A crossed-roller bearing carries a robot's tool flange, and this part clamps the bearing's outer ring and holds the lip seal in front of it. Measured forward from the ring's front face, the ring is 41 mm across, its inner edge must stay free inside 37.5 mm, and it stands 1 mm proud of a housing 51 mm across with six M2.5 threads on a 46 mm circle; the turning flange, 40 mm across, begins 4 mm ahead, and the seal, 34 × 39 × 3 mm, runs on a shoulder behind it. A 4 mm key must line up the flange's slot with this part to set the axis to zero, the flange is loaded with up to 90 N, and the yearly need is 200.

The clamp must press on the ring and nothing else. I turn a ring of C45 whose 41 mm recess goes 0.8 mm over the bearing, which stands 1 mm proud. That centres the part and leaves 0.2 mm to the housing, so all the screw force reaches the bearing. Flange sealant fills this gap at assembly; left open, it would let grease out and dirt in round the outside of the bearing.

The front is 3.5 mm ahead of the ring's face, 0.5 mm short of the turning flange. The seal needs 3 mm of that, so its 39 mm bore has a floor only 0.5 mm thick. The floor merely stops the seal. The clamping force passes outside it, where the metal is full height.

Six 2.9 mm holes sit in the outer band with about 1 mm of metal on each side. Steel suits that thin band better than aluminium. The screw heads lie outside the 40 mm flange and clear it by 0.75 mm.

A notch, 4 mm wide and 1.5 mm deep, is milled in the rim between two holes for the zero key. The ring is blackened.

The model, in CadQuery:

```python
"""J6 retainer. Its notch is the zero mark of J6."""

import cadquery as cq

MARK_W, MARK_DEPTH = 4, 1.5  # each axis has two slots that a key brings into line, to set its encoder's zero
CLEAR = {2.5: 2.9, 3: 3.4, 4: 4.5, 5: 5.5, 6: 6.6, 8: 9}

J6_SEAL_OUTER, J6_SEAL_WIDTH = 39, 3
J6_BEARING_OUTER, J6_BEARING_SHOULDER = 41, 37.5
J6_PROUD = 1
RETAINER_T = 3.5
RETAINER_GAP = 0.2
HOUSING_D = 51


def retainer_section():
    """z = 0 lies on the bearing's outer ring."""
    r, recess, lip, bore, t, c = HOUSING_D / 2, J6_BEARING_OUTER / 2, J6_BEARING_SHOULDER / 2, J6_SEAL_OUTER / 2, RETAINER_T, 0.3
    back, floor = RETAINER_GAP - J6_PROUD, t - J6_SEAL_WIDTH
    outside = [(r - c, back), (r, back + c), (r, t - c), (r - c, t)]
    return outside + [(bore + c, t), (bore, t - c), (bore, floor), (lip, floor), (lip, 0), (recess, 0), (recess, back + c), (recess + c, back)]


retainer = (
    cq.Workplane("XZ")
    .polyline(retainer_section())
    .close()
    .revolve(360, (0, 0), (0, 1))
    .faces(">Z")
    .workplane(origin=(0, 0, RETAINER_T))
    .polarArray(46 / 2, 0, 360, 6)
    .hole(CLEAR[2.5])
    .faces(">Z")
    .workplane(origin=(0, 0, RETAINER_T))
    .center(0, -HOUSING_D / 2 - 3 / 2)
    .slot2D(3 + MARK_W, MARK_W, 90)
    .cutBlind(-MARK_DEPTH)
)

result = retainer
```
